Design the wall between a drone's battery bay and its electronics. It stands between two flat decks 70 mm apart; take the lower deck's top, the centreline and the wall's bay side as datum. Each deck has 3.4 mm screw holes at x = ±55, 15 mm forward. The shells at the sides leave 145.8 mm at the bottom, 147.4 mm at 43 mm up, and 150.9 mm from 44 mm up to the top. A power board of 136 x 60 x 1.6 mm mounts ahead of the wall, centred 35 mm up, with holes at x = 0 and ±63, 25 mm above and below its middle. Its two battery plugs, 22 x 9 mm, pass through at x = ±38.6, 35 mm up, each ringed on the bay side by a 31 x 18 mm gasket. A sliding 2.15 kg pack may hit the wall at 3 g, 63 N. Yearly need: 300.

The wall must carry a board, stop a pack and leave a flat face for two gaskets. One folded sheet does all three, and at 300 a year it needs no tooling.

I use 1.5 mm 5052-H32, which folds without cracking at an inside radius of 1.5 mm. Both 21 mm flanges point forward, so nothing stands in the packs' way. They also stiffen the wall along its top and bottom edges, where it meets the decks.

The plug windows are 22.8 x 9.8 mm: 0.4 mm of play a side, and 4.1 mm of metal left under each gasket. Six 4.2 mm holes take clinched standoffs for the board, and four more in the flanges take clinch nuts, since 1.5 mm is too thin for an M3 thread. The board's holes keep 4.9 mm from the bends, so folding doesn't pull them oval.

The sides step from 146.4 to 150 mm wide at 44 mm up and follow the two shells with roughly half a millimetre of gap.

The part in CadQuery (millimetres):

```python
"""Bulkhead, in the drone's own frame: forward is -y, and the brief's datum lies at (0, -62, 390). The middle deck is the brief's lower deck, the tray its upper one."""

import cadquery as cq

SIDES = (1, -1)
DECK_T = 2
MID_Z = 388
TRAY_Z = 460
DECK_HALF = 72.5
BAY_FRONT = -62
CHASSIS_TOP = 433
PACK_X = 38.6
PLUG_Z = 425
PLUG = (22, 9)
BULKHEAD_T, BULKHEAD_FLANGE, BULKHEAD_SCREW, CLINCH_D, WINDOW_R, WINDOW_PLAY = 1.5, 21, (55, -77), 4.2, 2.4, 0.8
TRAY_HALF = 75  # tray, bulkhead and middle deck shut the bay off from the electronics, half a millimetre from the shells
BULKHEAD_EDGE = [(DECK_HALF, MID_Z + 7), (73.2, CHASSIS_TOP + 1), (TRAY_HALF, CHASSIS_TOP + 1)]
POWER_HOLES = [(x, y) for x in (-63, 0, 63) for y in (-25, 25)]


def both(points):
    """Each point and its mirror image across x = 0."""
    return [(s * x, y) for x, y in points for s in SIDES]


def symmetric(half):
    """A whole outline from its right half, given here from bottom to top."""
    return [*half, *((-x, y) for x, y in reversed(half))]


t, low, front = BULKHEAD_T, MID_Z + DECK_T, BAY_FRONT - BULKHEAD_FLANGE

channel = (
    cq.Workplane("XY", origin=(0, front, low))
    .box(2 * TRAY_HALF, BULKHEAD_FLANGE, TRAY_Z - low, centered=(True, False, False))
    .edges("|X and >Y")
    .fillet(2 * t)
)
inside = (
    cq.Workplane("XY", origin=(0, front, low + t))
    .box(2 * TRAY_HALF, BULKHEAD_FLANGE - t, TRAY_Z - low - 2 * t, centered=(True, False, False))
    .edges("|X and >Y")
    .fillet(t)
)
silhouette = (
    cq.Workplane("XZ", origin=(0, BAY_FRONT, 0))
    .polyline(symmetric([(DECK_HALF, low), *BULKHEAD_EDGE, (TRAY_HALF, TRAY_Z)]))
    .close()
    .extrude(BULKHEAD_FLANGE)
)
windows = (
    cq.Workplane("XZ", origin=(0, BAY_FRONT, PLUG_Z))
    .pushPoints(both([(PACK_X, 0)]))
    .rect(PLUG[0] + WINDOW_PLAY, PLUG[1] + WINDOW_PLAY)
    .extrude(t)
    .edges("|Y")
    .fillet(WINDOW_R)
)
power_holes = (
    cq.Workplane("XZ", origin=(0, BAY_FRONT, PLUG_Z))
    .pushPoints(POWER_HOLES)
    .circle(CLINCH_D / 2)
    .extrude(t)
)
screw_holes = (
    cq.Workplane("XY", origin=(0, 0, low))
    .pushPoints(both([BULKHEAD_SCREW]))
    .circle(CLINCH_D / 2)
    .extrude(TRAY_Z - low)
)

result = (
    channel.cut(inside)
    .intersect(silhouette)
    .cut(windows)
    .cut(power_holes)
    .cut(screw_holes)
)
```
